A light tabletop robot tips when a child presses its button, so each of its two feet needs at least 55 g of dead weight, as low as possible.

The room is a nest inside the hollow foot: a round-ended outline 56.6 mm long and 43.6 mm wide. The weight bears upward on ribs and on two bosses, 28 mm apart on the long centreline. Taking the nest's middle as datum, the bosses lie 11 mm toward the toes and 17 mm toward the heel. Each takes a 2.9 mm thread-forming screw from below, with a head 2.4 mm high. From the seat down to the soft sole there are 6.6 mm, heads included.

It must not rattle, and it may not be a metal that is harmful to children. It stays dry apart from room damp. 6,000 a year.

Lead is ruled out, and aluminium in this room would weigh about 22 g. Mild steel does it: a round-ended plate of 56 x 43 mm has about 1,990 mm² after its holes, so 4 mm of thickness gives 63 g. At 3 mm it would be 47 g, too little. At 5 mm the screw heads would press into the sole.

The plate is flat, so it is cut by laser from sheet and needs no tool. Tumbling takes off the burrs, and zinc plating keeps room damp from rusting it.

The outline leaves 0.3 mm all round in the nest. The two 3.4 mm holes clear the screws, which clamp the plate against its seat so that it can't rattle. They sit off the plate's middle, to suit the bosses.

CAD program (build123d, mm):

```python
"""Ballast. The origin lies midway between the two bosses, 3 mm from the nest's middle toward the heel. The toes are toward -y, and the underside is on z = 0"""

from build123d import *

FOOT_RIBS = (-14, 14)
BALLAST_W = 43
BALLAST_L = 56
BALLAST_T = 4
BALLAST_Y = -3
CLEAR_D = 3.4

with BuildPart() as plate:
    with BuildSketch():
        with Locations((0, BALLAST_Y)):
            SlotOverall(BALLAST_L, BALLAST_W, rotation=90)
        with Locations(*((0, y) for y in FOOT_RIBS)):
            Circle(CLEAR_D / 2, mode=Mode.SUBTRACT)
    extrude(amount=BALLAST_T)

result = plate.part
```
